Middle body and air cylinder of a small magnetic gripper, 1,000 a year. Datum: cylinder axis at the foot, z up, air ports toward -y; mm.
- Piston for a 20 bore: underside travels z 10.5 to 20.5, skirt 8.5 high. Air to 10 bar must enter above and below it.
- End plugs of 20.52 diameter with O-rings: z 0 to 5.8, with a flange 22.2 x 0.95 at the foot; and z 32 to 37, the top face.
- Two G1/8 fittings, studs 6 long.
- Sensor slot along z: 6.5 wide, 3.2 high, mouth 5.2, centre x -4.5, floor y -12.
- Other three faces: M4 (upper left, lower right) and 3 mm dowels on 15.5 x 27, centred at z 18.5.
- M3 tie screws at (11.7, -11.7) and (-11.7, 11.7).
- Dowels 2.5: top (12.7, 0); foot (12, 12) and (-10.5, -12).
- Vent the chamber below, from (6.8, -10.7), through a 7 x 2 filter disc.
- A 1.6 ball, pressed into the port face at x 5.5, z 23, closes the vent's rinsing hole.

The slot's undercut runs the full length, so I extrude the section in 6063-T6 and saw it to 37. The section is a 30 square with a boss 5 proud for the ports and a rib 2 proud; together they form the slot's lips.

From the square's own face, a port 7.3 deep would cut into the bore. The boss prevents that. Only 1.3 remains below the 6 of full thread, too short for a tap's lead, so the thread is cut with a single point.

A 1 mm hole joins each port to the cylinder, at z 7 and 30, clear of piston and plugs. The bore is widened to 20.6 for 8 at both ends, so the piston seal can enter at either end without scraping over an air hole.

A 2 mm riser leads from the foot to the filter. The lower air hole is moved 1.2 aside to leave 1.0 of wall to it. The cylinder wall is also 1.0 at the M4 holes: 1 MPa x 10.3 / 1.0 = 10 MPa, which is low for this alloy.

The part in FreeCAD (millimetres):

```python
"""Barrel. Origin on the cylinder's axis, at the barrel's foot."""

import math
import FreeCAD as App
import Part
from FreeCAD import Vector

M4 = (4, 0.7, 3.3)
G1_8 = (9.728, 0.907, 8.8)  # ISO 228 pipe thread, 28 to the inch
POINT = 118  # angle of a drill's point
MOUTH = 0.2  # chamfer at a hole's mouth
REAM_STOCK = 0.2  # a reamed hole is drilled so much smaller
REAM_RUN = 0.6  # and so much deeper
SIDE = 30
CORNER = 1
BARREL_H = 37
TIE = 11.7
TIES = [(TIE, -TIE), (-TIE, TIE)]
TIE_HOLE = 3.2
DOWEL_D = 2.5
DOWEL_AT, DOWEL_KEY = 12, 1.5  # one stands off the diagonal, so that the lower housing fits one way only
DOWELS = [(DOWEL_AT, DOWEL_AT), (DOWEL_KEY - DOWEL_AT, -DOWEL_AT)]  # locate the barrel on the lower housing
CAP_DOWEL = (12.7, 0)  # clocks the cap on its spigot
DOWEL_TIGHT, DOWEL_FREE = DOWEL_D - 0.02, DOWEL_D + 0.04  # reamed for the m6 pin's pressed and sliding ends
DOWEL_DEPTH, DOWEL_ROOM = 3.5, 3
BORE = 20  # H8
BORE_LEAD = (0.35, 0.6)  # 30 degree lead-in for the seals: across, along
END_BORE, END_BORE_DEPTH = 20.6, 8  # the throttles open into these wider ends, where the piston seal passes clear of them
EDGE = 0.3  # chamfer on edges that are handled or led in
RIB_PROUD = 2
BOSS_PROUD = 5
BOSS_LEFT = -0.4  # edge of the port face
FLANK = 10  # degrees, on rib and boss
PROFILE_R = 0.3
SLOT_X = -4.5  # standard T-slot for cylinder sensors
SLOT_W, SLOT_MOUTH, SLOT_H = 6.5, 5.2, 3.2
SLOT_FLOOR = -12
BOSS_Y = -SIDE / 2 - BOSS_PROUD
PORT_X = 5.5
PORT_ON, PORT_OFF = 30, 7  # above the barrel's foot
PORT = (*G1_8[:2], 8.6)  # G1/8 on a small core; cut with a single point, since a tap's lead has no room
PORT_THREAD = 6  # in full form, for a push-in fitting's 6 long stud
PORT_DEPTH, PORT_R = 7.3, 1  # flat floor; its round corner leaves 0.9 of wall to the tie hole
THROTTLE_D, THROTTLE_DEPTH, THROTTLE_MOUTH = 1, 4.5, 0.7  # countersunk, square through each port's floor
THROTTLE_ASIDE = 1.2  # the lower one is off centre, to leave 1 of wall to the riser
SIDE_PATTERN = (15.5, 27)  # side mounts, in the middle of three faces
SIDE_THREAD, SIDE_DRILLED = 4, 5.5
SIDE_PIN_D, SIDE_PIN_DEPTH = 3, 3
VENT_AT = (4, 17.5)  # x, and height above the barrel's foot
VENT_D, VENT_SUNK = 6.9, 0.8
VENT_T = 2
PLENUM_D, PLENUM_DEPTH = 5.5, 4.5  # behind the vent disc
RISER_AT, RISER_D, RISER_H = (6.8, -10.7), 2, 23.2  # breather from the magnet chamber
LINK_AT = (PORT_X, VENT_AT[1])  # from the plenum into the flank of the riser, and as wide
BALL_AT = (PORT_X, 23)
BALL_HOLE = 1.5  # rinses the riser's blind end; without its ball, air would bypass the filter
FLANGE_SEAT_D, FLANGE_SEAT_DEPTH = 22.4, 1.1
SIDE_NORMALS = [(1, 0, 0), (0, 1, 0), (-1, 0, 0)]
SIDE_THREADS = [(-k * SIDE_PATTERN[0] / 2, k * SIDE_PATTERN[1] / 2) for k in (1, -1)]  # upper left and lower right
SIDE_PINS = [(-u, v) for u, v in SIDE_THREADS]
PORTS = [(PORT_X, height) for height in (PORT_OFF, PORT_ON)]
THROTTLES = [(PORT_X - THROTTLE_ASIDE, PORT_OFF), (PORT_X, PORT_ON)]
RISER_DEPTH = RISER_AT[1] - BOSS_Y  # of its axis, under the port face


def point_of(diameter):
    """Length of a drill's point."""
    return diameter / 2 / math.tan(math.radians(POINT / 2))


def turned(outline):
    """A solid of revolution about Z, from points of (radius, height)."""
    wire = Part.makePolygon([Vector(r, 0, z) for r, z in outline + outline[:1]])
    return Part.Face(wire).revolve(Vector(0, 0, 0), Vector(0, 0, 1), 360)


def hole(*steps, mouth=MOUTH, flat=False):
    """A hole down from z = 0, in steps of (diameter, depth), with a chamfered mouth and a drill's point."""
    first, last = steps[0][0] / 2, steps[-1]
    outline, top = [(0, 0)] + [(first + mouth, 0)] * bool(mouth), mouth
    for diameter, depth in steps:
        outline += [(diameter / 2, -top), (diameter / 2, -depth)]
        top = depth
    return turned(outline + [(0, -last[1] - (0 if flat else point_of(last[0])))])


def tapped(thread, depth, drilled):
    return hole((thread[0], depth), (thread[2], drilled))


def pilot_of(diameter):
    """The stock drill that goes before a reamer."""
    return round(diameter - REAM_STOCK, 1)


def reamed(diameter, depth, mouth=EDGE):
    return hole((diameter, depth), (pilot_of(diameter), depth + REAM_RUN), mouth=mouth)


def at(x, y, z=0):
    return App.Placement(Vector(x, y, z), App.Rotation())


def from_foot(x, y):
    """A place on the barrel's foot, from which holes go up."""
    return App.Placement(Vector(x, y, 0), App.Rotation(Vector(1, 0, 0), 180))


def side_plane(normal):
    """A mounting face of the barrel as seen from outside, with its origin in the middle."""
    out, up = Vector(*normal), Vector(0, 0, 1)
    return App.Placement(out * (SIDE / 2) + up * (BARREL_H / 2), App.Rotation(up.cross(out), up, out, "ZXY"))


def barrel_profile():
    """The barrel's section: a square with a port boss and a rib, which form the lips of a T-slot."""
    half, flat, lean = SIDE / 2, SIDE / 2 - CORNER, math.tan(math.radians(FLANK))
    rib_y, lip_y = -half - RIB_PROUD, SLOT_FLOOR - SLOT_H
    lips = [(SLOT_X + k * SLOT_MOUTH / 2, lip_y) for k in (-1, 1)]
    points = [
        (half, -flat), (half, flat), (flat, half), (-flat, half), (-half, flat), (-half, -flat),
        (-flat, -half), (-flat + RIB_PROUD * lean, rib_y), (lips[0][0], rib_y), lips[0],
        (SLOT_X - SLOT_W / 2, lip_y), (SLOT_X - SLOT_W / 2, SLOT_FLOOR), (SLOT_X + SLOT_W / 2, SLOT_FLOOR), (SLOT_X + SLOT_W / 2, lip_y),
        lips[1], (lips[1][0], rib_y), (BOSS_LEFT - (BOSS_PROUD - RIB_PROUD) * lean, rib_y), (BOSS_LEFT, BOSS_Y),
        (flat - BOSS_PROUD * lean, BOSS_Y), (flat, -half),
    ]
    return Part.Face(Part.makePolygon([Vector(x, y, 0) for x, y in points + points[:1]]))


def uprights(shape):
    """The edges along the barrel, each with its y."""
    return [(e, e.CenterOfMass.y) for e in shape.Edges if e.BoundBox.ZLength > BARREL_H / 2]


def port_hole():
    """Down from z = 0: the thread, and a run-out that rounds into the floor."""
    port = Part.makeCylinder(PORT[2] / 2, PORT_DEPTH, Vector(0, 0, -PORT_DEPTH))
    port = port.makeFillet(PORT_R, [e for e in port.Edges if abs(e.BoundBox.ZMax + PORT_DEPTH) < 1e-3])
    return port.fuse(hole((PORT[0], PORT_THREAD), flat=True)).removeSplitter()


def bore():
    """The stepped bore, with lead-ins for the end seals and the piston seal."""
    across, along = BORE_LEAD
    step = (END_BORE - BORE) / 2
    lead = step * along / across
    return turned([
        (0, 0), (FLANGE_SEAT_D / 2, 0), (FLANGE_SEAT_D / 2, FLANGE_SEAT_DEPTH),
        (END_BORE / 2 + across, FLANGE_SEAT_DEPTH), (END_BORE / 2, FLANGE_SEAT_DEPTH + along),
        (END_BORE / 2, END_BORE_DEPTH), (BORE / 2, END_BORE_DEPTH + lead),
        (BORE / 2, BARREL_H - END_BORE_DEPTH - lead), (END_BORE / 2, BARREL_H - END_BORE_DEPTH),
        (END_BORE / 2, BARREL_H - along), (END_BORE / 2 + across, BARREL_H), (0, BARREL_H),
    ])


barrel = barrel_profile().extrude(Vector(0, 0, BARREL_H))
barrel = barrel.makeFillet(PROFILE_R, [
    e for e, y in uprights(barrel) if BOSS_Y + EDGE < y < -SIDE / 2 - EDGE or abs(y - SLOT_FLOOR) < 1e-3
])
barrel = barrel.makeChamfer(MOUTH, [e for e, y in uprights(barrel) if abs(y - BOSS_Y) < 1e-3])  # the port face is milled, for the fittings' seals
barrel = barrel.cut(bore())

holes = [(hole((TIE_HOLE, BARREL_H), mouth=EDGE), at(x, y, BARREL_H)) for x, y in TIES]
holes.append((reamed(DOWEL_TIGHT, DOWEL_DEPTH), at(*CAP_DOWEL, BARREL_H)))
holes += [(reamed(DOWEL_FREE, DOWEL_ROOM), from_foot(x, y)) for x, y in DOWELS]

for normal in SIDE_NORMALS:
    side = side_plane(normal)
    holes += [(tapped(M4, SIDE_THREAD, SIDE_DRILLED), side * at(u, v)) for u, v in SIDE_THREADS]
    holes += [(reamed(SIDE_PIN_D, SIDE_PIN_DEPTH, MOUTH), side * at(u, v)) for u, v in SIDE_PINS]

port_face = App.Placement(Vector(0, BOSS_Y, 0), App.Rotation(Vector(1, 0, 0), 90))
holes += [(port_hole(), port_face * at(x, height)) for x, height in PORTS]
holes += [
    (hole((THROTTLE_D, THROTTLE_DEPTH), mouth=THROTTLE_MOUTH), port_face * at(x, height, -PORT_DEPTH))
    for x, height in THROTTLES
]
holes += [
    (hole((VENT_D, VENT_SUNK + VENT_T), (PLENUM_D, PLENUM_DEPTH), flat=True), port_face * at(*VENT_AT)),
    (hole((BALL_HOLE, RISER_DEPTH)), port_face * at(*BALL_AT)),
    (hole((RISER_D, RISER_DEPTH), mouth=0), port_face * at(*LINK_AT)),
    (hole((RISER_D, RISER_H), mouth=0), from_foot(*RISER_AT)),
]

for tool, place in holes:
    barrel = barrel.cut(tool.transformed(place.toMatrix()))

result = barrel.removeSplitter()
Part.show(result)
```
